- The rear length of a drone's fuselage pod. It fairs the pod down to the tail boom and gives the boom its rear support.
- Datum: wing's leading edge for y (aft), thrust line for z (up), mm.
- Front joint at y = 200. The pod there is 55 wide, with its bottom at z = -22. The length ahead enters by an 8 long spigot, whose outside lies 1.45 inside the pod's outline.
- The wing lies on top as far as y = 305; its underside is at z = 44 at the joint and 42 at its end.
- Boom on the thrust line: tapered, 25.1 diameter at y = 376, 24.9 at y = 396. Its front support is at y = 177.
- Load: 30 N up or down at y = 1,326.
- Must end before y = 430. Lands on grass.
- 2 a year.

The boom works as a lever between its two supports. With the rear one centred at y = 386, it carries 30 × (1,326 - 177) / (386 - 177) = 165 N.

So the last 20 mm of the cone is solid, bored to the boom's taper with 0.2 mm all round for glue. Spread over 25 × 20 mm, the load is 0.33 MPa. At the end face the pod is 29 mm round, which leaves 1.8 mm of nylon outside the boom.

The rest is a shell with a 1.2 mm wall. That leaves 0.25 mm of play round the spigot from the front, enough for two prints to go together. Its top is hollowed to the wing's underside, so the wing beds along it as far as y = 305.

Two a year don't pay for a mould. It is printed upright in nylon powder, 196 mm tall, and painted.

The model, in build123d:

```python
"""Tail cone."""

import math
from build123d import *

CHORD = 305
WING_UPPER = [(4, 40), (28, 24), (85, 13.5), (400, 18.8), (1550, 5.45)]  # radius and turn of each arc, from the nose
WING_LOWER = [(4, 52), (16, 25), (130, 10), (500, 5.2)]
WING_Z = 59
INCIDENCE = 3
SCARF = 20  # length of the glue joint between a rib and its trailing edge
FILM_T = 0.05
GLUE = 0.2  # play across a bonded seat in a cut or drilled hole; printed seats have it on each side
POD_ROWS = [  # y, half width, bottom, top, height of the widest line, fullness of the back
    (-442, 19.5, -19.5, 19.5, 0, 2),
    (-410, 24.5, -24.5, 25.5, 0, 2),
    (-350, 29, -30, 37, 0, 2.1),
    (-250, 33.5, -36, 50, 3, 2.2),
    (-140, 36.5, -39, 59, 6, 2.3),
    (-40, 38, -39, 65, 10, 2.5),
    (40, 37, -35, 67, 14, 2.8),
    (130, 32, -28, 63, 16, 2.8),
    (220, 26, -21, 57, 14, 2.6),
    (305, 20, -16, 45, 8, 2.3),
    (350, 16.5, -15, 27, 3, 2.1),
    (396, 14.5, -14.5, 14.5, 0, 2),
]
POD_END = POD_ROWS[-1][0]
POD_SEAMS = (-64, 200)
POD_WALL, SPIGOT_L, PRINT_PLAY = 1.2, 8, 0.25
BOOM_Y, BOOM_D = (170, 1545), (26.5, 17)
BOOM_SEATS = (14, 20)
ON_BASE = (Align.CENTER, Align.CENTER, Align.MIN)


def sin(degrees):
    return math.sin(math.radians(degrees))


def cos(degrees):
    return math.cos(math.radians(degrees))


def tan(degrees):
    return math.tan(math.radians(degrees))


def solve(function, low, high):
    """Where a function that changes sign between low and high is zero."""
    rising = function(high) > function(low)
    for _ in range(50):
        middle = (low + high) / 2
        low, high = (low, middle) if (function(middle) > 0) == rising else (middle, high)
    return middle


class Aerofoil:
    """A section of tangent arcs that run out straight. s is measured round it from the nose, positive over the top."""

    def __init__(self, upper, lower):
        self.arcs = {1: upper, -1: lower}

    def point(self, s, out=0):
        side, y, z, heading, left = 1 if s >= 0 else -1, 0, 0, 90, abs(s)
        for radius, turn in self.arcs[side]:
            turn = min(turn, math.degrees(left / radius))
            y += radius * (sin(heading) - sin(heading - turn))
            z += radius * (cos(heading - turn) - cos(heading))
            heading, left = heading - turn, left - radius * math.radians(turn)
        return y + left * cos(heading) - out * sin(heading), side * (z + left * sin(heading) + out * cos(heading))

    def s(self, y, side=1):
        return side * solve(lambda s: self.point(side * s)[0] - y, 0, 400)

    def at(self, y, side=1, out=0):
        return self.point(self.s(y, side), out)

    def aftward(self, side):
        """The direction in which one side runs out."""
        slope = 90 - sum(turn for _, turn in self.arcs[side])
        return Vector(0, cos(slope), side * sin(slope))

    def stretches(self, s0, s1):
        """Start, end and radius (None where it is straight) of each stretch between s0 and s1."""
        whole = []
        for side, arcs in self.arcs.items():
            s = arcs[0][0] * math.radians(arcs[0][1])
            for radius, turn in arcs[1:]:
                whole.append((*sorted((side * s, side * (s := s + radius * math.radians(turn)))), radius))
            whole.append((*sorted((side * s, side * 400)), None))
        whole.append((max(b for a, b, _ in whole if b < 0), min(a for a, b, _ in whole if a > 0), self.arcs[1][0][0]))
        return sorted((max(a, s0), min(b, s1), radius) for a, b, radius in whole if min(b, s1) - max(a, s0) > 1e-6)

    def edges(self, s0, s1, out=0):
        return [
            Edge.make_three_point_arc(*(self.point(s, out) for s in (a, (a + b) / 2, b))) if radius else Edge.make_line(self.point(a, out), self.point(b, out))
            for a, b, radius in self.stretches(s0, s1)
        ]

    def band(self, s0, s1, inner, outer):
        """The section of a skin that lies on the aerofoil."""
        ends = [Edge.make_line(self.point(s, inner), self.point(s, outer)) for s in (s0, s1)]
        return upright(self.edges(s0, s1, inner) + self.edges(s0, s1, outer) + ends)

    def face(self, front, rear, bevel=0, scarf=0):
        """The aerofoil between two stations; a bevel lays the front edge back underneath, and a scarf undercuts the rear edge."""
        lower_front, lower_rear = self.bevelled(front, bevel), rear - scarf
        ends = [Edge.make_line(self.at(rear), self.at(lower_rear, -1))]
        if not front:
            return upright(self.edges(self.s(lower_rear, -1), self.s(rear)) + ends)
        ends.append(Edge.make_line(self.at(front), self.at(lower_front, -1)))
        return upright(self.edges(self.s(front), self.s(rear)) + self.edges(self.s(lower_rear, -1), self.s(lower_front, -1)) + ends)

    def hollow(self, front, rear, rim):
        """The room inside a rim, between two stations."""
        (a, b), (c, d) = (sorted(self.s(y, side) for y in (front, rear)) for side in (1, -1))
        ends = [Edge.make_line(self.point(s, -rim), self.point(t, -rim)) for s, t in ((a, d), (b, c))]
        return upright(self.edges(a, b, -rim) + self.edges(c, d, -rim) + ends)

    def bevelled(self, y, bevel):
        """Where a face that starts on top at y and leans back by bevel meets the underside."""
        return solve(lambda low: low - y - (self.at(y)[1] - self.at(low, -1)[1]) * tan(bevel), y - 1, y + 30) if bevel else y

    def corners(self, front, rear, bevel=0):
        """The section of a strip that fills the aerofoil between two stations."""
        return [self.at(front), self.at(self.bevelled(front, bevel), -1), self.at(self.bevelled(rear, bevel), -1), self.at(rear)]

    def trailing(self, front, chord):
        """The section of a trailing edge, scarfed to the ribs."""
        return [self.at(front), self.at(front - SCARF, -1), self.at(chord, -1), self.at(chord)]

    def nose(self, rear, out=0):
        """The section of a nose strip: six corners inside the aerofoil."""
        stations = (rear, 0.3 * rear, 0.03 * rear)
        return [self.at(y, 1, out) for y in stations] + [self.at(y, -1, out) for y in stations[::-1]]

    def rebate(self, top, under, depth):
        """The room of a leading edge shell that lies flush, and of all that is outside it."""
        return self.band(self.s(under, -1), self.s(top), -depth, 1)


def upright(edges):
    """The face inside a ring of edges, looking along +z."""
    face = Face(Wire(edges))
    return face if face.normal_at().Z > 0 else -face


WING = Aerofoil(WING_UPPER, WING_LOWER)


def plate(sketch, thickness):
    """A flat piece across x."""
    with BuildPart() as piece:
        extrude(Plane.YZ * sketch, amount=thickness / 2, both=True)
    return piece.part


WING_IN_POD = Pos(0, 0, WING_Z) * Rot(-INCIDENCE, 0, 0)
AFT = Plane((0, 0, 0), x_dir=(1, 0, 0), z_dir=(0, 1, 0))


def pod_row(y):
    """The pod's sizes at y, on curves that pass through its rows and never overshoot them."""
    rates = [[(v - u) / (b[0] - a[0]) for u, v in zip(a, b)] for a, b in zip(POD_ROWS, POD_ROWS[1:])]
    slopes = [rates[0], *([2 * p * q / (p + q) if p * q > 0 else 0 for p, q in zip(a, b)] for a, b in zip(rates, rates[1:])), rates[-1]]
    k = max(sum(row[0] < y for row in POD_ROWS[:-1]) - 1, 0)
    step = POD_ROWS[k + 1][0] - POD_ROWS[k][0]
    t = (y - POD_ROWS[k][0]) / step
    return [
        (1 + 2 * t) * (1 - t) ** 2 * a + t * (1 - t) ** 2 * step * p + t * t * (3 - 2 * t) * b + t * t * (t - 1) * step * q
        for a, b, p, q in zip(POD_ROWS[k], POD_ROWS[k + 1], slopes[k], slopes[k + 1])
    ][1:]


def pod_section(y, wall):
    half, bottom, top, widest, fullness = pod_row(y)
    points = []
    for angle in range(-90, 270, 15):
        high, n = (top - widest, fullness) if sin(angle) > 0 else (widest - bottom, 2)
        reach = (abs(cos(angle)) ** n + abs(sin(angle)) ** n) ** (-1 / n)
        points.append(Vector((half - wall) * reach * cos(angle), y, widest + (high - wall) * reach * sin(angle)))
    return Wire([Edge.make_spline(points, periodic=True, parameters=list(range(len(points) + 1)))])


def pod_body(y0, y1, wall=0):
    """The pod's solid shape between two stations, less a wall."""
    count = max(round((y1 - y0) / 20), 2)
    return Solid.make_loft([pod_section(y0 + (y1 - y0) * k / count, wall) for k in range(count + 1)])


def saddle(wall=0):
    """The room of the wing on the pod, grown by a wall."""
    end, out = WING.s(CHORD + 0.5 + wall, -1), FILM_T + wall
    nose, tail = WING.point(0, out), WING.point(end, out)
    corners = [nose, (nose[0] - 1, 40), (tail[0], 40), tail]
    edges = WING.edges(end, 0, out) + [Edge.make_line(a, b) for a, b in zip(corners, corners[1:])]
    return WING_IN_POD * plate(upright(edges), 100)


def pod_solid(y0, y1, wall=0):
    return pod_body(y0, y1, wall) - saddle(wall) if y1 > 0 and y0 < CHORD else pod_body(y0, y1, wall)


def pod_length(y0, y1, fittings, spigots=False):
    """A length of the shell, with fittings that reach into its wall, and spigots that enter its neighbours."""
    outer, inner = POD_WALL + PRINT_PLAY, 2 * POD_WALL + PRINT_PLAY
    past = -SPIGOT_L / 2 if spigots else 1
    with BuildPart() as room:
        add(pod_solid(y0 - past, y1 + past, POD_WALL))
        if spigots:
            add([pod_solid(y0 - SPIGOT_L - 1, y0 - past, inner), pod_solid(y1 + past, y1 + SPIGOT_L + 1, inner)])
        add(fittings, mode=Mode.SUBTRACT)
    with BuildPart() as length:
        add(pod_solid(y0, y1))
        if spigots:
            add([pod_solid(y0 - SPIGOT_L, y0, outer), pod_solid(y1, y1 + SPIGOT_L, outer)])
        add(room.part, mode=Mode.SUBTRACT)
    return length.part


def boom_radius(y):
    return (BOOM_D[0] + (BOOM_D[1] - BOOM_D[0]) * (y - BOOM_Y[0]) / (BOOM_Y[1] - BOOM_Y[0])) / 2


def boom_cone(y0, y1, grown):
    return Solid.make_cone(boom_radius(y0) + grown, boom_radius(y1) + grown, y1 - y0, AFT.offset(y0))


def point(frame, *xyz):
    return (frame * Pos(*xyz)).position


def heading(frame, way):
    return point(frame, way) - frame.position


with BuildPart() as fittings:  # the boom's rear seat
    with Locations(AFT.offset(POD_END - BOOM_SEATS[1])):
        Box(80, 80, BOOM_SEATS[1] + 5, align=ON_BASE)
with BuildPart() as piece:
    add(pod_length(POD_SEAMS[1], POD_END, fittings.part))
    add(boom_cone(POD_END - BOOM_SEATS[1] - 1, POD_END + 1, GLUE), mode=Mode.SUBTRACT)

result = piece.part
```
